- Outer half of a robot's left thigh. It carries the knee drive and one side of the knee.
- Datum: the hip's centre; x forward, z up, y outward, in mm.
- Thigh head: pillar faces at y = 26, with M5 threads at (±47, −172) and (±58, −194). Its disc lies above z = −159.
- Knee drive: axis (0, −240), a nose of 131.96 across, six M5 screws on a 71 radius.
- Knee: axis (−10, −360), a needle cup 35 × 42 × 12 from y = 26. Thrust washers, 50 across, run on both sides of it.
- A link joins drive and knee as a parallelogram, so their distance must be exact.
- A cable up to 7 across runs outward just under the disc, at x = −22, z = −166, and crosses the plate there.
- With the knee fully bent, a drive 112 across lies at (−101, −324).
- A cover is screwed on outside.
- Peak loads: 5.9 kN at the drive and 5.3 kN at the knee, along the line between them; 320 N·m from the drive.
- Four a year.

One flat plate can hold drive, knee and head. It is milled from 7075-T6, 10 mm thick, from y = 26 to 36. Both seats are cut in one set-up, which keeps their distance at the link's 120.4 mm.

The outline is a teardrop: 81 mm radius round the drive, 29 mm round the knee. The drive's nose sits in a 132 mm bore, with six M5 threads in the rim around it. The needle cup needs 12 mm, so a boss of 52 mm stands 2 mm proud. Its bore is 0.04 mm under the cup.

For the folded shank, the rear edge has a hollow of 57.5 mm radius, 1.5 mm clear of the drive. It leaves 7.6 mm beside the big bore. Between the two seats the plate is about 88 mm wide: 5,900 / 880 = 7 MPa. The rim round the big bore is weaker, most of all under the cable's notch, which leaves 6.2 mm. When the link pushes, at most half the drive's load goes through there: 2,950 / 62 = 48 MPa. The drive's torque adds at most 320,000 / 69 / 62 = 75 MPa. 7075-T6 yields above 450 MPa, so the seats set the size, not the stress.

A notch 18 mm wide and 11 mm deep in the top edge passes the cable. Head screws are countersunk under the cover, which is held by six M3 threads in the plate.

The part in FreeCAD (millimetres):

```python
"""Left outer thigh plate."""

import math
import FreeCAD as App
import Part
from FreeCAD import Vector

YAW_Z = -151  # roll axis to yaw flange
KNEE_DRIVE = (0, -240)  # x, z in the thigh
KNEE = (-10, -360)
UPPER_DRIVE = (14, -97)
KNEE_RANGE = (0, 120)
GRIP = 0.04  # interference of needle cups, link pins and cable tubes in aluminium
LEAD = 0.5  # lead-in chamfer
CLEARANCE = {3: 3.4, 4: 4.5, 5: 5.5, 6: 6.6, 8: 9}

SMALL_RETAINER_D = 112
LARGE_RIB_CIRCLE = 71
NOSE_D = 132
PLATE_IN, PLATE_OUT = 26, 36  # faces of the thigh plates
THIGH_R, THIGH_TIP_R, HEAD_T = 81, 29, 8
PLATE_TOP = YAW_Z - HEAD_T
HEAD_SCREWS = [(s * x, z) for x, z in ((47, -172), (58, -194)) for s in (1, -1)]
KNEE_NEEDLES = (35, 42, 12)


def polar(radius, angle, centre=(0, 0)):
    return centre[0] + radius * math.cos(math.radians(angle)), centre[1] + radius * math.sin(math.radians(angle))


def ring_of(radius, count, start=0, centre=(0, 0)):
    return [polar(radius, start + 360 * k / count, centre) for k in range(count)]


def at_angles(radius, angles, centre=(0, 0)):
    return [polar(radius, angle, centre) for angle in angles]


def on_y(y, points):
    return [Vector(x, y, z) for x, z in points]


def outline(points):
    """A flat face on the inner side of the plate, from corners (x, z)."""
    corners = on_y(PLATE_IN, points)
    return Part.Face(Part.makePolygon(corners + corners[:1]))


def teardrop(a, radius_a, b, radius_b):
    """A flat face: two circles and the tangents between them."""
    way = math.degrees(math.atan2(b[1] - a[1], b[0] - a[0]))
    spread = math.degrees(math.acos((radius_a - radius_b) / math.dist(a, b)))
    back = on_y(PLATE_IN, at_angles(radius_a, (way + spread, way + 180, way - spread), a))
    tip = on_y(PLATE_IN, at_angles(radius_b, (way - spread, way, way + spread), b))
    return Part.Face(Part.Wire([
        Part.Arc(*back).toShape(),
        Part.makeLine(back[2], tip[0]),
        Part.Arc(*tip).toShape(),
        Part.makeLine(tip[2], back[0]),
    ]))


def drilled(part, places, way, d, depth, mouth=None):
    """Cuts a round hole at each place; way: y direction out of the metal, mouth: diameter of a 45 degree countersink."""
    inward = Vector(0, -way, 0)
    for place in places:
        part = part.cut(Part.makeCylinder(d / 2, depth, place, inward))
        if mouth:
            part = part.cut(Part.makeCone(mouth / 2, d / 2, (mouth - d) / 2, place, inward))
    return part


def tapped_holes(part, places, way, size, depth):
    return drilled(part, places, way, size, depth)


def countersinks(part, places, way, size, depth):
    head = 2.24 * size  # ISO 10642
    return drilled(part, places, way, CLEARANCE[size], depth, head)


def seats(part, places, way, d, depth, lead=LEAD):
    """Reamed or bored seats with a lead-in."""
    return drilled(part, places, way, d, depth, d + 2 * lead)


def folded(spot):
    """Where a point of the shank lies in the thigh when the knee is fully bent."""
    return polar(math.hypot(*spot), math.degrees(math.atan2(spot[1], spot[0])) - KNEE_RANGE[1], KNEE)


def thigh_blank(thick):
    through = Vector(0, thick, 0)
    blank = teardrop(KNEE_DRIVE, THIGH_R, KNEE, THIGH_TIP_R).extrude(through)
    head = outline([(-70, -201), (70, -201), (50, PLATE_TOP + 1), (-50, PLATE_TOP + 1)]).extrude(through)
    blank = blank.fuse(head).removeSplitter()
    blank = blank.cut(Part.makeBox(200, thick, 10, Vector(-100, PLATE_IN, PLATE_TOP)))
    # the upper ankle drive nests here in a squat
    x, z = folded(UPPER_DRIVE)
    return blank.cut(Part.makeCylinder(SMALL_RETAINER_D / 2 + 1.5, thick, Vector(x, PLATE_IN, z), Vector(0, 1, 0)))


def plate_seats(part, side, places):
    """A boss and a bore for each needle cup, and the screws into the head."""
    for centre, (_, outside, width) in places:
        spots = on_y(side * PLATE_IN, [centre])
        boss = Part.makeCylinder(outside / 2 + 5, width, spots[0], Vector(0, side, 0))
        part = part.fuse(boss).removeSplitter()
        part = seats(part, spots, -side, outside - GRIP, width)
    return countersinks(part, on_y(side * PLATE_OUT, HEAD_SCREWS), side, 5, PLATE_OUT - PLATE_IN)


COVER_SCREW_R, OPEN_WELLS = 76, (45, 135, 195, 345)
OUTER_COVER_SCREWS = at_angles(COVER_SCREW_R, (*OPEN_WELLS, 255, 285), KNEE_DRIVE)
THIGH_NOTCH = (-22, -164)

thick = PLATE_OUT - PLATE_IN
plate = thigh_blank(thick)

notch = Part.makeBox(18, thick, 22, Vector(THIGH_NOTCH[0] - 9, PLATE_IN, PLATE_TOP - 11))
notch = notch.makeFillet(5.5, [e for e in notch.Edges if abs(e.Length - thick) < 1e-6])
plate = plate.cut(notch)

plate = seats(plate, on_y(PLATE_OUT, [KNEE_DRIVE]), 1, NOSE_D, thick)
plate = plate_seats(plate, 1, [(KNEE, KNEE_NEEDLES)])
plate = tapped_holes(plate, on_y(PLATE_OUT, ring_of(LARGE_RIB_CIRCLE, 6, 0, KNEE_DRIVE)), 1, 5, thick)
plate = tapped_holes(plate, on_y(PLATE_OUT, OUTER_COVER_SCREWS), 1, 3, thick)

result = plate
Part.show(result)
```
